The moving half of a clamp that grips a 22.2 mm steel post under a stool seat. Take the post's axis, at bolt height, as datum. Two M6 bolts run 21 mm either side of it, and their ends stand 27 mm out on this part's side. Each carries a 1.6 mm washer and a nut that needs 12 mm of thread. The fixed ears face it 3 mm beyond the axis. A 10 mm spring on each bolt starts 3.5 mm beyond the axis and should be 11 mm long when clamped. A fixed ring lies 22.5 mm below the datum, and a wing nut sweeps past 20 mm out. Only one nut is turned, so the part tilts, by up to 6.5 degrees when it is shut with no post in it. Each bolt pulls with up to 2.9 kN, and the grip must resist twist as well as it can. 20,000 a year are needed.

Grip comes from how the post is touched. A plain bore presses along one line; a V that touches 52 degrees either side of the closing direction multiplies the force by 1/cos 52 = 1.6. The V is a raised pad 18.5 mm wide, with about 10 mm of contact length centred on the bolts, so that clamping doesn't tip the jaw. Its sides are radial, which puts solid metal behind both lines.

The back lies 13 mm from the axis and leaves 27 − 13 − 1.6 = 12.4 mm of thread. The ears are 10 mm thick, so they stop 6 mm from the fixed ones and the clamp can't bottom on a post. The crown is 7 mm thick and reaches 19 mm out, inside the wing nut's sweep. Spring seats lie 5.5 mm in from the back, and 7.2 mm holes let the jaw tilt.

It is die-cast aluminium A380, from a two-part die that opens along the bolts. I estimate 150 MPa at full pull against a yield point of 160, so it must be tested.

The model, in FreeCAD:

```python
"""Jaw."""

from math import cos, radians, sin, tan

import FreeCAD as App
import Part
from FreeCAD import Vector

DRAFT = 1
HUB_H = 51.5
EAR_SPAN = 56.5
POST_D = 22.2
BOLT_Y = 21
BOLT_Z = 40.5
JAW_X, JAW_T, JAW_H, JAW_R, JAW_BORE_R = -3, 10, 30, 19, 12
JAW_BACK, JAW_CORNER, JAW_BLEND, JAW_DRAFT = JAW_X - JAW_T, 4.5, 4, 4
PAD_W, PAD_H, PAD_RAMP = 18.5, 11.5, 30
VEE_ANGLE, VEE_R = 52, 10.5  # the pad touches the post along two lines, so far to either side
JAW_WEB, JAW_HOLE, SPRING_SEAT_D, RECESS_W, RECESS_H, RECESS_Z = 5.5, 7.2, 11, 9, 7, -12.5
SPRING_X = JAW_BACK + JAW_WEB


def make_rounded_wire(center, width, height, radius):
    """A rounded rectangle square to X, its width along Y and its height along Z."""
    y, z = width / 2 - radius, height / 2 - radius
    corners = []
    for i, (cy, cz) in enumerate([(y, z), (-y, z), (-y, -z), (y, -z)]):
        angles = [radians(90 * i + a) for a in (0, 45, 90)]
        corners.append([
            center + Vector(0, cy + radius * cos(a), cz + radius * sin(a)) for a in angles
        ])
    edges = []
    for i, points in enumerate(corners):
        edges.append(Part.LineSegment(corners[i - 1][2], points[0]).toShape())
        edges.append(Part.Arc(*points).toShape())
    return Part.Wire(edges)


def make_drafted_block(center, length, width, height, radius, draft):
    """A rounded block from center along X (back if length < 0) that widens towards +X."""
    grow = length * tan(radians(draft))
    start = make_rounded_wire(center, width, height, radius)
    end = make_rounded_wire(
        center + Vector(length, 0, 0), width + 2 * grow, height + 2 * grow, radius + grow
    )
    return Part.makeLoft([start, end], True, True)


def make_jaw_body():
    """The jaw's outside; origin on the post's axis, level with the bolts."""
    plan = Part.makeBox(
        -2 * JAW_BACK, EAR_SPAN + 2, 2 * JAW_H, Vector(JAW_BACK, -EAR_SPAN / 2 - 1, -JAW_H)
    )
    plan = plan.fuse(Part.makeCylinder(JAW_R, 2 * JAW_H, Vector(0, 0, -JAW_H))).removeSplitter()
    inner_corners = [
        e
        for e in plan.Edges
        if e.BoundBox.ZLength > JAW_H and e.CenterOfMass.x < 0 and abs(e.CenterOfMass.y) < JAW_R
    ]
    plan = plan.makeFillet(JAW_BLEND, inner_corners)
    front = make_drafted_block(
        Vector(JAW_X, 0, HUB_H - BOLT_Z - JAW_H / 2),
        -JAW_R,
        EAR_SPAN,
        JAW_H,
        JAW_CORNER,
        2 * DRAFT,
    )
    body = plan.common(front)
    back_edges = [
        e
        for e in body.Edges
        if e.CenterOfMass.x < JAW_BACK + 0.01
        and not (isinstance(e.Curve, Part.Line) and abs(e.CenterOfMass.y) < JAW_R)
    ]
    return body.makeFillet(0.8, back_edges)


def make_pad():
    """The pad that presses on the post: a shallow V, with a ramp at each end. Its sides are radial, so solid metal backs both lines of contact."""
    inner, outer = POST_D / 2 - 0.5, JAW_BORE_R + 0.5
    ramp, tip = (outer - inner) / tan(radians(PAD_RAMP)), POST_D / 2 / cos(radians(VEE_ANGLE))
    x, y = -tip + PAD_W / 2 * tan(radians(VEE_ANGLE)), PAD_W / 2
    profile = Part.makePolygon([
        Vector(inner, 0, (ramp - PAD_H) / 2),
        Vector(outer, 0, (-ramp - PAD_H) / 2),
        Vector(outer, 0, (ramp + PAD_H) / 2),
        Vector(inner, 0, (PAD_H - ramp) / 2),
        Vector(inner, 0, (ramp - PAD_H) / 2),
    ])
    ring = Part.Face(profile).revolve(Vector(0, 0, 0), Vector(0, 0, 1), 360)
    outline = Part.makePolygon([
        Vector(-JAW_R, -2 * y, -PAD_H),
        Vector(2 * x, -2 * y, -PAD_H),
        Vector(x, -y, -PAD_H),
        Vector(-tip, 0, -PAD_H),
        Vector(x, y, -PAD_H),
        Vector(2 * x, 2 * y, -PAD_H),
        Vector(-JAW_R, 2 * y, -PAD_H),
        Vector(-JAW_R, -2 * y, -PAD_H),
    ])
    plan = Part.Face(outline).extrude(Vector(0, 0, 2 * PAD_H))
    vee = min(plan.Edges, key=lambda e: e.CenterOfMass.distanceToPoint(Vector(-tip, 0, 0)))
    plan = plan.makeFillet(VEE_R, [vee])
    return ring.common(plan)


# spring seats, the recesses under them, bolt holes
cutters = []
for side in (-BOLT_Y, BOLT_Y):
    recess = make_drafted_block(
        Vector(SPRING_X, side, RECESS_Z), JAW_T, RECESS_W, RECESS_H, 2, JAW_DRAFT
    )
    seat = Part.makeCone(
        SPRING_SEAT_D / 2,
        SPRING_SEAT_D / 2 + JAW_T * tan(radians(JAW_DRAFT)),
        JAW_T,
        Vector(SPRING_X, side, 0),
        Vector(1, 0, 0),
    )
    for pocket in (recess, seat):
        floor_edges = [e for e in pocket.Edges if e.CenterOfMass.x < SPRING_X + 0.01]
        cutters.append(pocket.makeFillet(0.8, floor_edges))
    cutters.append(
        Part.makeCone(
            JAW_HOLE / 2,
            JAW_HOLE / 2 + JAW_WEB * tan(radians(JAW_DRAFT)),
            JAW_WEB,
            Vector(JAW_BACK, side, 0),
            Vector(1, 0, 0),
        )
    )

result = make_jaw_body().cut(Part.makeCylinder(JAW_BORE_R, 2 * JAW_H, Vector(0, 0, -JAW_H)))
result = result.fuse(make_pad()).removeSplitter()
for cutter in cutters:
    result = result.cut(cutter)
result = result.removeSplitter()
Part.show(result)
```
